- A toy quadcopter's black ABS cover has a window in each of its two side legs. This part closes one window and should pass for a red marker lamp; it is not lit.
- Datum: centre of the window, on the leg's outer surface. That surface is flat and falls outward at 31°. The wall is 0.92 mm thick, measured square to it.
- Seen from above, the window is 3.1 mm along the aircraft and 3.2 mm across it, with 0.6 mm corners. Its sides are vertical.
- Inside, the hollow leg is 4.7 mm wide, and its end wall is 3.3 mm outboard of the datum.
- Fitted from inside, before the cover goes on. It must not be pushed out or fall out in a 1.5 m drop.
- Quantity: 400,000 a year.

A plug alone could be pushed through its window, so I give it a flange that stays inside the leg. Clear red polycarbonate gives the lamp look and survives drops, and the piece is moulded in one.

The plug is 2.9 x 3.0 mm, 0.1 mm clear on each side. Its sides are vertical like the window's, so it enters straight from below although the leg slopes. Its top is cut at the same 31° and stands 0.2 mm proud.

The flange is 3.9 x 4.8 mm seen from above and 1.0 mm thick. It overlaps the window by 0.4 mm at the sides and outboard end and by 1.2 mm inboard, where most of the cement lies. It keeps 0.4 mm to each side of the leg and 1.3 mm to the end wall. Its upper face is flat and parallel to the wall, with 0.04 mm for the cement. One part fits both legs when turned half round.

The part in CadQuery (millimetres):

```python
"""Leg lens, drawn where it sits in the aircraft: the origin is the middle of the aircraft at the level of its feet, with Y outboard and Z up. The centre of the window on the leg's outer surface is at (0, 23.3, 30.9)."""

import math
import cadquery as cq

RING_TOP = 28.5
SKIN = 0.92
BAND_ARC = [(12.6, 42.4), (15.4, 37.2), (20.3, 32.7)]
BAND_SLOPE = 31
LEG_LENS_Y, LEG_LENS = 23.3, (3.1, 3.2)
LENS_T, LENS_PROUD = 1.05, 0.2
CEMENT, PLAY = 0.04, 0.1  # the film on a cemented face; the room on each side of a plug


def band_height(y):
    """The top of a side leg, where it runs straight."""
    return BAND_ARC[2][1] - (y - BAND_ARC[2][0]) * math.tan(math.radians(BAND_SLOPE))


def leg_lens_plug(play=0.0):
    return (
        cq.Workplane("XY", origin=(0, LEG_LENS_Y, RING_TOP - 1.3))
        .rect(LEG_LENS[0] - 2 * play, LEG_LENS[1] - 2 * play)
        .extrude(6)
        .edges("|Z")
        .fillet(0.6)
    )


def leg_plane(depth=0.0):
    """The top of the side leg at its lens, or a plane that far under it."""
    a = math.radians(BAND_SLOPE)
    return cq.Plane(
        (0, LEG_LENS_Y, band_height(LEG_LENS_Y) - depth / math.cos(a)),
        (1, 0, 0),
        (0, math.sin(a), math.cos(a)),
    )


def make_leg_lens():
    above_flange = cq.Workplane(leg_plane(SKIN + CEMENT)).rect(20, 20).extrude(10)
    flange = (
        cq.Workplane("XY", origin=(0, LEG_LENS_Y - 0.4, RING_TOP - 2))
        .rect(LEG_LENS[0] + 0.8, LEG_LENS[1] + 1.6)
        .extrude(6)
        .edges("|Z")
        .fillet(0.6)
        .cut(above_flange)
    )
    # the lens lies between its inner face and its proud outer face
    slab = cq.Workplane(leg_plane(SKIN + LENS_T)).rect(20, 20).extrude(SKIN + LENS_T + LENS_PROUD)
    return leg_lens_plug(PLAY).union(flange).intersect(slab)


result = make_leg_lens()
```
